- Keeps the two ball bearings of a drive wheel's axle apart, and passes side thrust from one inner ring to the other.
- The axle is 12 mm in diameter. From its shoulder to the circlip at the far end is 35 mm, which must hold both bearings and this part.
- Bearings: type 6201, 10 mm wide, inner rings 18.4 mm across at the face, with rubber seals outside that.
- It turns with the axle at up to 120 rpm.
- Thrust: up to 140 N, when the loaded wheel scrubs sideways.
- Two wheels per robot make 300 a year.

The length follows from the stack: 35 − 2 × 10 = 15 mm. It is the one size that matters, because the spacer sets how tightly the inner rings sit between shoulder and circlip. So the part is turned from aluminium bar, parted off and faced to length.

The outside is 16 mm. That bears on the inner rings only and stays clear of the seals, which stand still. The 12.2 mm bore slides over the axle without needing a fit, since the bearings do the centring.

The remaining ring has 84 mm² of section, so 140 N gives under 2 MPa and aluminium is ample. One outer edge has a 0.3 mm chamfer.

CAD program (build123d, mm):

```python
"""Bearing spacer."""

from build123d import *

SPACER_L = 15
SPACER_BORE = 12.2
AXLE_COLLAR = 16


def turned(*profile):
    """A piece turned about Z; the profile's points are diameter and height."""
    with BuildPart() as piece:
        with BuildSketch(Plane.XZ):
            Polygon(*[(d / 2, z) for d, z in profile], align=None)
        revolve(axis=Axis.Z)
    return piece.part


SPACER_PROFILE = [(AXLE_COLLAR - 0.6, 0), (AXLE_COLLAR, 0.3), (AXLE_COLLAR, SPACER_L)]

result = turned(*SPACER_PROFILE, (SPACER_BORE, SPACER_L), (SPACER_BORE, 0))
```
